- A battery lead, 7.6 mm over its silicone, enters a drone's sealed hub from below. This part seals it and guards it from the hole's edge.
- Hole: 12 mm, in a 3 mm nylon floor; the next such hole is 18 mm away, centre to centre.
- Fitted by hand from below, before the lead is threaded through.
- It must stay put when the lead is tugged downward or shaken by rotor vibration.
- Rain, wash water, sunlight and crop chemicals reach the underside.
- Two per drone, 4,000 a year.

EPDM suits weather, wash water and crop spray thinned with water. The oils and solvents in some crop chemicals swell and soften it, so the drone's manual must ask for splashes to be washed off at once and a swollen grommet to be replaced. Compression moulding makes the whole ring in one piece. The soft rubber strips off the tool over its own barb, so no slides are needed.

The seal comes from squeeze on both sides. The neck is 12.4 mm in a 12 mm hole and the bore 7 mm on a 7.6 mm lead, so the wall goes from 2.7 to 2.2 mm.

A 16 mm flange, 2 mm thick, stops it under the floor and leaves 2 mm to its neighbour. Above the 3 mm neck, a barb stands out 0.6 mm all round and resists a downward tug. Its top tapers to 10.4 mm, which starts easily in the hole when pushed up by thumb.

CAD program (build123d, mm):

```python
"""Grommet. Pushed up through the hub's floor until its barb catches"""

from build123d import *

HUB_FLOOR = 3
GROMMET_NECK = 12.4
GROMMET_BORE = 7
GROMMET_D = 16
GROMMET_LIP = 2
GROMMET_BARB = 0.6


def outline(points, plane=Plane.XY):
    return Face(Wire.make_polygon([plane.from_local_coords((a, b, 0)) for a, b in points]))


r, z, bore = GROMMET_NECK / 2, HUB_FLOOR / 2, GROMMET_BORE / 2
with BuildPart() as grommet:
    revolve(outline([(bore, -z - GROMMET_LIP), (GROMMET_D / 2, -z - GROMMET_LIP), (GROMMET_D / 2, -z), (r, -z), (r, z), (r + GROMMET_BARB, z), (r + GROMMET_BARB, z + 0.5), (r - 1, z + 3), (bore, z + 3)], Plane.XZ))

result = grommet.part
```
